A small quadcopter shows its state by a blue light on its back. This part is the window over the lamp.

- Opening in the top shell: 24 mm long, 4.5 mm wide, corners of 1.3 mm radius, in a wall 0.9 mm thick.
- The shell's crown is curved lengthwise. From the ground it is 46.9 mm high 12.5 mm ahead of the opening's middle, 46.1 mm at the middle and 44.7 mm 12.5 mm behind. The outside should follow it.
- The lamp sits on a board whose top is 32.3 mm above the ground; its light should spread over the whole window.
- It is a toy: a child must not be able to pull the window out.
- Knocks and small falls, dry use.
- 200,000 a year.

The window must pass light, spread it and take knocks, so I choose blue-tinted polycarbonate of a light-diffusing grade, injection moulded. In a clear grade the lamp would show as a bright point, and the shape does nothing to spread it. Acrylic is as clear but more brittle.

It goes in from inside. The raised part fills the opening with 0.03 mm of play all round, and its top follows the crown. A flange 1.1 mm wide runs round it behind the wall, so the strip can't be pulled out through the shell. The flange also takes the glue out of sight and offers a place for the gate away from the visible face.

Underneath I hollow the strip to a roof of 1.1 mm. That is close to the flange's thickness, so the visible face is less likely to sink, and the lamp's light has less coloured plastic to cross. The total depth is 2.15 mm.

At the middle the roof's underside is 46.1 - 1.1 - 32.3 = 12.7 mm above the board. From a lamp there, light reaches the window's ends, 12 mm away, at up to 47° from upright, so I ask the board's designer for a lamp with a wide beam: 120°. The ends still get only about a quarter of the middle's light and look dimmer.

The model, in build123d:

```python
"""Light strip, placed as in the aircraft: z counts from the ground, the nose points to -y, and the opening's middle is at y = 6.5."""

from build123d import *

WALL = 0.9
WAIST_ROWS = [(-18.5, 47.5, (9.5, 47), (13.4, 46.4), (16.2, 43.4)),
              (-6, 46.9, (9.5, 46.4), (13.4, 45.8), (16.2, 43.1)),
              (6.5, 46.1, (9.3, 45.6), (13.2, 45), (16.1, 42.6)),
              (19, 44.7, (9, 44.2), (12.8, 43.6), (15.7, 41.5)),
              (31.5, 42, (8.6, 41.6), (12.3, 41.1), (15.1, 39.6)),
              (44, 37.8, (8.2, 37.5), (11.8, 37.1), (14.6, 35.9)),
              (50, 35.3, (8, 35), (11.6, 34.6), (14.4, 33.4))]
STRIP_Y, STRIP_LENGTH, STRIP_WIDTH, STRIP_CORNER, STRIP_FLANGE, STRIP_DEPTH = 6.5, 24, 4.5, 1.3, 1.1, 2.15


def outline(points, rounds=None):
    """A polygon; rounds maps a corner's number to its radius."""
    area = sum(a[0] * b[1] - b[0] * a[1] for a, b in zip(points, [*points[1:], points[0]]))
    with BuildSketch() as sketch:
        Polygon(*(points if area > 0 else points[::-1]), align=None)
        for corner, radius in (rounds or {}).items():
            fillet(sketch.vertices().sort_by_distance((*points[corner], 0))[0], radius)
    return sketch.sketch


def rectangle(x0, x1, y0, y1, radius=0):
    corners = [(x0, y0), (x1, y0), (x1, y1), (x0, y1)]
    return outline(corners, dict.fromkeys(range(4), radius) if radius else None)


ACROSS = Plane.YZ  # sketched in (y, z), extruded along x


def prism(sketch, start, end, draft=0, mode=Mode.ADD, plane=Plane.XY):
    """Extrudes a sketch from one level of a plane to another; with draft it narrows on the way."""
    faces = [plane.offset(start) * face for face in sketch.faces()]
    faces = faces if end > start else [-face for face in faces]
    return extrude(faces, amount=abs(end - start), taper=draft, mode=mode)


def strip_plan(grow=0):
    half, end = STRIP_WIDTH / 2 + grow, STRIP_LENGTH / 2 + grow
    return rectangle(-half, half, STRIP_Y - end, STRIP_Y + end, STRIP_CORNER + grow)


def crown_band(top, bottom):
    """A band under the crown line of the waist, seen from the side."""
    rows = WAIST_ROWS[1:4]
    (y0, z0), (y1, z1), (y2, z2) = [row[:2] for row in rows]
    height = lambda y: z1 + (z2 - z0) / (y2 - y0) * (y - y1) + (z0 + z2 - 2 * z1) / 2 * ((y - y1) / (y2 - y1)) ** 2
    upper, lower = ([(y, height(y) - drop) for y in (y0 - 20, y1, y2 + 20)] for drop in (top, bottom))
    with BuildSketch() as band:
        with BuildLine():
            ThreePointArc(*upper)
            Line(upper[2], lower[2])
            ThreePointArc(*reversed(lower))
            Line(lower[0], upper[0])
        make_face()
    return band.sketch


with BuildPart() as strip:
    for grow, top, bottom in ((-0.03, 0, WALL + 0.6), (STRIP_FLANGE, WALL + 0.18, STRIP_DEPTH)):
        with BuildPart():
            prism(strip_plan(grow), 40, 50)
            prism(crown_band(top, bottom), -10, 10, mode=Mode.INTERSECT, plane=ACROSS)
    with BuildPart(mode=Mode.SUBTRACT):  # hollow underneath
        prism(strip_plan(-1.1), 40, 50)
        prism(crown_band(1.1, 5), -10, 10, mode=Mode.INTERSECT, plane=ACROSS)

result = strip.part
```
